Cargo hangs under an unmanned helicopter from two points, one on each side of its frame. This part is that point, and it also holds up a rail that runs along the craft. Datum: the outer face and the lower edge of the frame's side, which is 2 mm sheet.

- Load: 50 kg on a sling. When it swings, one point may take all of it at 2 g, or 980 N.
- The sling ends in a shackle with a 10 mm pin and a 14 mm jaw. It must swing without touching the sheet.
- The sheet has two 6.6 mm holes, one above the other, at 38 and 96 mm up.
- The rail is a 22 mm tube, 66 mm out and 70 mm up, with an upright 5.5 mm hole through it here.
- Outdoors, in rain.
- One shape for left and right; 120 a year.

The load should run straight into the sheet, so the lug is the lower end of a flat back, 12 mm thick, that lies against it. Its middle is only 7 mm from the sheet's, and the two M6 bolts see little bending. Twelve millimetres also leave 2 mm of play in the shackle's jaw.

The 10.5 mm hole sits 22 mm below the frame's edge, so the shackle's inner cheek passes under the sheet. Beside the hole, 9.5 x 12 mm of metal carry 980 N at 9 MPa.

An arm reaches out to a 22.2 mm bore for the rail. An M5 screw from above goes through the tube into a thread below it, and stops the rail from sliding or turning. Two 13 mm holes lighten the arm.

The outline is cut in one direction from 20 mm thick 6061, and the cross holes follow in a jig. But for one chamfer the piece is the same from front and back, so it fits either side. Paint keeps off the weather.

The part in FreeCAD (millimetres):

```python
"""Load hanger."""

import math

import FreeCAD as App
import Part
from FreeCAD import Vector

X, Y, Z = Vector(1, 0, 0), Vector(0, 1, 0), Vector(0, 0, 1)

CLEAR = {3: 3.4, 4: 4.5, 5: 5.5, 6: 6.6, 8: 9}  # holes for screws
FRAME_HALF = 92
SHEET = 2
SIDE_Y = FRAME_HALF + SHEET
BRACKET_BOLTS = (520, 578)
RAIL_D = 22
RAIL_Y = 160
RAIL_Z = 552
LEG_TOP = 457
LOAD_LUG = 12


def rounded(x, points, radius):
    """A polygon with its corners rounded; a third number is that corner's own radius."""
    corners = [Vector(x, p[0], p[1]) for p in points]
    arcs = []
    for i, p in enumerate(points):
        size = p[2] if len(p) > 2 else radius
        corner = corners[i]
        back = (corners[i - 1] - corner).normalize()
        ahead = (corners[(i + 1) % len(corners)] - corner).normalize()
        half = back.getAngle(ahead) / 2
        reach = size / math.tan(half)
        middle = (back + ahead).normalize() * (size / math.sin(half) - size)
        arcs.append((corner + back * reach, corner + middle, corner + ahead * reach))
    edges = []
    for i, (start, middle, end) in enumerate(arcs):
        edges.append(Part.Arc(start, middle, end).toShape())
        edges.append(Part.LineSegment(end, arcs[(i + 1) % len(arcs)][0]).toShape())
    return Part.Face(Part.Wire(edges))


def seat(piece, mouth, way, depth, d, lead=0.5):
    """A bore for a fit, with a lead-in at its mouth."""
    piece = piece.cut(Part.makeCylinder(d / 2, depth, mouth, way))
    return piece.cut(Part.makeCone(d / 2 + lead, d / 2, lead, mouth, way))


def bracket(wide, foot):
    """What carries a rail on the frame's side: its origin is on the side's outer face, at the height of the ground, 482 mm below the side's lower edge."""
    reach = RAIL_Y - SIDE_Y
    outline = rounded(-wide / 2, [
        (0, foot), (12, foot), (12, RAIL_Z - 12, 7), (reach - 22, RAIL_Z - 12, 7), (reach - 12, RAIL_Z - 21),
        (reach + 16, RAIL_Z - 21, 8), (reach + 16, RAIL_Z + 15, 8), (12, RAIL_Z + 15, 5.5), (12, RAIL_Z + 36), (0, RAIL_Z + 36),
    ], 2)
    piece = outline.extrude(X * wide)
    piece = seat(piece, Vector(wide / 2, reach, RAIL_Z), -X, wide, RAIL_D + 0.2)
    for y in (24, 42):
        piece = piece.cut(Part.makeCylinder(13 / 2, 2 * wide, Vector(-wide, y, RAIL_Z + 1), X))
    for z in BRACKET_BOLTS:
        piece = piece.cut(Part.makeCylinder(CLEAR[6] / 2, 13, Vector(0, 0, z), Y))
    piece = piece.cut(Part.makeCylinder(CLEAR[5] / 2, 15, Vector(0, reach, RAIL_Z), Z))
    return piece.cut(Part.makeCylinder(5 / 2, 21, Vector(0, reach, RAIL_Z - 21), Z))


def make_load_hanger():
    piece = bracket(20, LEG_TOP - 8)
    # takes the sling's shackle, DIN 82101 size 0.4: pin 10, jaw 14
    piece = piece.cut(Part.makeCylinder(10.5 / 2, LOAD_LUG, Vector(0, 0, LEG_TOP + 3), Y))
    return piece.removeSplitter()


result = make_load_hanger()
Part.show(result)
```
